Design the drive pulley for an edge-belt board conveyor. Distances run along its axis from the rail's guiding face, positive toward the board.

- Rail: 12 mm thick. A 17 x 30 x 7 bearing sits in its far side, from -12 to -5; from there to the face the hole is 25 mm wide.
- Belt: flat, elastic, 3 wide and 1 thick, running from 0.3 to 3.3 with 14 N of tension at 300 mm/s. It is stretched on over the pulley.
- Shaft: 10 mm hexagon, up to 1.2 N m. On one rail the pulley must be locked to it lengthwise; on the other it slides when the conveyor's width changes. One part must serve both.
- Board: 28 mm above the axis. Beyond 6 mm from the face, its components hang down to 8 mm above the axis.

Clean indoor air; 400 a year.

The bearing carries the pulley, and the pulley carries the shaft. A 17 mm hub is pressed into the inner ring against a 21 mm shoulder at -5, and a circlip groove at -12 holds it from outside. The shoulder clears the rail's hole by 2 mm all round.

The belt runs on a 36 mm face from 0.2 to 3.5. The rail guides one side of it and a flange the other. That flange is only 0.8 mm high: the belt stretches over it easily and stands above it.

A 14 mm boss continues to 12 mm. It reaches 7 mm above the axis and passes 1 mm under the hanging components; a 16 mm boss would reach 8 mm, just where they end, and leave nothing. It has a hole for an M3 set screw, which is fitted on the fixed rail and left out where the pulley slides. On a plain flat of the shaft, an M3 x 3 screw would stand 1 mm out of the boss. The shaft's designer is therefore asked for a flat-bottomed spot in one flat, 3.5 mm wide and 1.2 mm deep, with its middle at 9 mm; the screw then ends 0.2 mm inside the boss. The hexagon is broached 0.15 mm over size for that sliding. Its corners leave 2.2 mm of metal under the circlip groove, and 1.1 mm in the boss, which only has to hold the set screw.

6061 turns cleanly in two chuckings, and anodising hardens the running faces.

The part in build123d (millimetres):

```python
"""Belt pulley."""

from build123d import *

TRACK_T = 12
BED = 3.5
PULLEY_D = 36
HEX_AF = 10
PULLEY_BEARING = (17, 30, 7)
PULLEY_BOSS = (14, 12)  # passes 1 under the board's components
SET_SCREW = 3  # M3 x 3, sunk 1.2 into a spot in the shaft
CIRCLIP = (16.2, 20.8, 1)
PRESS = 0.01
RIGHT = (1, 0, 0)
BACK = (0, 1, 0)
FRONT = (0, -1, 0)
UP = (0, 0, 1)


def at(x, y, z, up=UP, along=None):
    """A place whose z axis points toward up."""
    return Location(Plane((x, y, z), x_dir=along or (BACK if up[0] else RIGHT), z_dir=up))


CUT = Mode.SUBTRACT


def barrel(d, zs, place=Location(), mode=Mode.ADD):
    with Locations(place * Pos(0, 0, sum(zs) / 2)):
        Cylinder(d / 2, abs(zs[1] - zs[0]), mode=mode)


def hexagon(flats, zs, mode=Mode.ADD):
    with BuildSketch(Plane.XY.offset(min(zs))) as outline:
        RegularPolygon(flats / 2, 6, major_radius=False)
    extrude(outline.sketch, amount=abs(zs[1] - zs[0]), mode=mode)


def spun(*corners, place=Location(), mode=Mode.ADD):
    """Revolves the outline (diameter, z), ... about the z axis of place."""
    section = Face(Wire.make_polygon([(d / 2, 0, z) for d, z in corners]))
    add(place * Solid.revolve(section, 360, Axis.Z), mode=mode)


def turned_groove(d, zs):
    spun((d, zs[0]), (2 * d, zs[0]), (2 * d, zs[1]), (d, zs[1]), mode=CUT)


RIM = [(PULLEY_D, 0.2), (PULLEY_D, BED), (PULLEY_D + 1.6, BED), (PULLEY_D + 1.6, BED + 1)]  # the flange stays under the belt's face
HUB_D, HUB_ZS, HEX_HOLE = PULLEY_BEARING[0] + PRESS, (-TRACK_T - 3, PULLEY_BEARING[2] - TRACK_T), HEX_AF + 0.15
HUB_GROOVE = (-TRACK_T - CIRCLIP[2] - 0.1, -TRACK_T)  # DIN 471
PULLEY_HUB = [(HUB_D - 1, HUB_ZS[0]), (HUB_D, HUB_ZS[0] + 0.5), (HUB_D, HUB_ZS[1]), (PULLEY_BEARING[0] + 4, HUB_ZS[1]), (PULLEY_BEARING[0] + 4, RIM[0][1])]
PULLEY_COLLAR = [(PULLEY_BOSS[0] - 1, PULLEY_BOSS[1]), (PULLEY_BOSS[0], PULLEY_BOSS[1] - 0.5), (PULLEY_BOSS[0], BED + 1)]

with BuildPart() as pulley:
    spun((0, HUB_ZS[0]), *PULLEY_HUB, *RIM, *PULLEY_COLLAR[::-1], (0, PULLEY_BOSS[1]))
    turned_groove(CIRCLIP[0], HUB_GROOVE)
    hexagon(HEX_HOLE, (HUB_ZS[0], PULLEY_BOSS[1]), CUT)
    barrel(SET_SCREW, (0, PULLEY_BOSS[0]), at(0, 0, PULLEY_BOSS[1] - SET_SCREW, FRONT), CUT)

result = pulley.part
```
